A toy robot's driven wheel needs its axle. Measure everything from the floor of the blind bearing hole in which the inner end turns. That hole is 3.1 mm across and 5.9 mm deep, in greased ABS.

A nylon gear is pressed on with its inner face at 7.5 mm. Its bore is 2.94 mm and its hub ends at 12.4 mm; the hub also runs in the outer bearing. The wheel follows directly, with a 2.96 mm bore, from 12.4 to 18.1 mm. Nothing may rub on the hole's mouth.

The gear must stop at its place without a gauge, and neither gear nor wheel may slip at 0.15 N m, the torque of a stalled motor. The wheel carries about 2 N and turns at up to 195 rpm. We use 200,000 a year.

The bores ask for 3 mm. At 0.15 N m the shear stress is 16 × 150 / (π × 27) = 28 MPa, which soft steel carries easily.

The gear needs a stop, so the axle has a collar, 4.8 mm across and 1.2 mm thick, whose outer face lies at 7.5 mm. The gear is pressed down to it and the wheel down to the gear, so both find their place by themselves. The collar's inner face stays at least 0.3 mm off the hole's mouth, even when the axle's end touches the floor.

I have it cold headed from 3 mm wire: one blow gathers the middle, the next flattens the collar. Turning it from 5 mm bar would cut most of the metal away, 200,000 times a year. The part under gear and wheel is then knurled, because a smooth press fit in plastic relaxes and slips. The inner end stays smooth for its bearing. The axle is 18 mm long, ends flush with the wheel's hub, and has 0.3 mm lead-ins.

CAD program (FreeCAD, mm):

```python
"""Axle. z = 0 is its inner end, which lies 0.1 mm above the floor of the bearing hole.

GEARS_Z and AXLE_FOOT count from the case's inner face, 1 mm below that floor. The knurl under gear and wheel is drawn plain.
"""

import FreeCAD as App
import Part
from FreeCAD import Vector

LAYER = 3
AXLE_D = 3
AXLE_L = 18
AXLE_FOOT = 1.1
PIN_HEAD = (4.8, 1.2)
GEARS_Z = 2.5


def turned(steps):
    """Revolves a profile of (diameter, z)."""
    points = [Vector(0, 0, steps[0][1]), *(Vector(d / 2, 0, z) for d, z in steps), Vector(0, 0, steps[-1][1])]
    section = Part.Face(Part.makePolygon(points + points[:1]))
    return section.revolve(Vector(0, 0, 0), Vector(0, 0, 1), 360)


AXLE_COLLAR = GEARS_Z + 2 * LAYER - PIN_HEAD[1]


def axle_profile():
    """The gear is pressed down to the collar, and the wheel down to the gear."""
    (d, high), collar = PIN_HEAD, AXLE_COLLAR - AXLE_FOOT
    return [(AXLE_D - 0.6, 0), (AXLE_D, 0.3), (AXLE_D, collar), (d, collar), (d, collar + high), (AXLE_D, collar + high), (AXLE_D, AXLE_L - 0.3), (AXLE_D - 0.6, AXLE_L)]


axle = turned(axle_profile())

result = axle
Part.show(result)
```
